As a crimper's joints wear, its drive must be tightened without taking the tool apart. This pin joins the moving handle to the ring that closes the jaws, and also makes that adjustment.

- From below it passes a 2.5 mm plate with a 9 mm hole, a 6.3 mm gap holding three 2 mm ring plates with 8 mm holes, and a 2.5 mm plate with a 7 mm hole.
- On top sits a 2 mm thick wheel that turns the pin in 36° steps and must fit in one position only.
- Half a turn shifts the ring plates by at least 0.8 mm relative to the handle.
- Load from the ring: up to 4.4 kN.
- The pin goes in from below and is removable.
- Yearly need: 50,000.

Half a turn moves an eccentric by twice its offset, so 0.45 mm gives 0.9 mm. The middle journal, 7.9 mm across, is the cam; the journals in the plates are 8.9 mm below and 6.9 mm above.

These steps let the pin go in from one side. The cam reaches 4.40 mm from the axis, inside the lower journal's 4.45 mm, and never comes closer than 3.50 mm, outside the upper journal's 3.45 mm. One flat, 3 mm from the axis, keys the wheel in a single position. An 11.5 mm head holds the pin below, and a DIN 6799 clip in a 4 mm groove holds pin and wheel above.

Half the load on the 6.9 mm journal is 2,200 / 37.4 = 59 MPa in shear. I choose 42CrMo4 for wear: headed, turned, hardened, then ground on journals and cam, and blackened.

CAD program (OpenSCAD, mm):

```openscad
// Eccentric pin. x toward its one flat, so that the wheel goes on in one phase only.

$fn = 96;

CHEEK_T = 2.5;
RUNNING_T = 6;
WHEEL_T = 2;
STRIP_PLAY = 0.3;
END_PLAY = 0.15;
PLAY = 0.1;
GAP = RUNNING_T + STRIP_PLAY;
STACK = GAP + 2 * CHEEK_T;
CLIP_Z = STACK / 2 + END_PLAY;
PIVOT_D = 6;
PIVOT_END = 1.5;
END_R = 0.6;
HEAD_EDGE_R = 0.5;
PIVOT_HEAD_H = 2;
PIVOT_FLANGE = 1.25;
CAM = [0.45, -20];  // offset, and angle from the moving handle's length; the wheel's six settings lie between the cam's dead centres: three steps clockwise tighten by 0.6 mm, two loosen
UPPER_D = 7;
CAM_D = 8;
LOWER_D = 9;
KEY_FLAT = 3;
NOTCH_STEP = 36;
LOCK_ANGLE = 58;
KEY_ANGLE = LOCK_ANGLE + NOTCH_STEP / 2;
GROOVE_D = 4;
GROOVE_W = 0.75;
eps = 0.01;

function polar(radius, angle) = radius * [cos(angle), sin(angle)];

// Points of a quarter circle, counterclockwise from the angle start.
function quarter(centre, radius, start) =
    let (n = $fn / 4)
    [for (i = [0 : n]) centre + polar(radius, start + 90 * i / n)];

// A pivot pin: head below, the given steps, and a grooved end above.
module pivot(journal, steps, clip_at) {
    head = journal / 2 + PIVOT_FLANGE;
    end = (PIVOT_D - PLAY) / 2;
    groove = GROOVE_D / 2;
    top = clip_at + GROOVE_W;
    profile = concat(
        [[0, -STACK / 2 - PIVOT_HEAD_H]],
        quarter([head - HEAD_EDGE_R, -STACK / 2 - PIVOT_HEAD_H + HEAD_EDGE_R], HEAD_EDGE_R, -90),
        [[head, -STACK / 2], [(journal - PLAY) / 2, -STACK / 2]],
        steps,
        [[groove, clip_at], [groove, top], [end, top]],
        quarter([end - END_R, top + PIVOT_END - END_R], END_R, 0),
        [[0, top + PIVOT_END]]
    );
    rotate_extrude() polygon(profile);
}

KEYED_CAM = polar(CAM[0], CAM[1] - KEY_ANGLE);

lower = (LOWER_D - PLAY) / 2;
upper = (UPPER_D - PLAY) / 2;
top = CLIP_Z + WHEEL_T;

module cam() {
    translate([KEYED_CAM[0], KEYED_CAM[1], -GAP / 2 - eps])
        cylinder(d = CAM_D - PLAY, h = GAP - END_PLAY + eps);
}

module flat() {
    translate([KEY_FLAT, -UPPER_D / 2, STACK / 2])
        cube([UPPER_D, UPPER_D, STACK]);
}

difference() {
    union() {
        pivot(LOWER_D, [[lower, -GAP / 2], [upper, -GAP / 2], [upper, top]], top);
        cam();
    }
    flat();
}
```
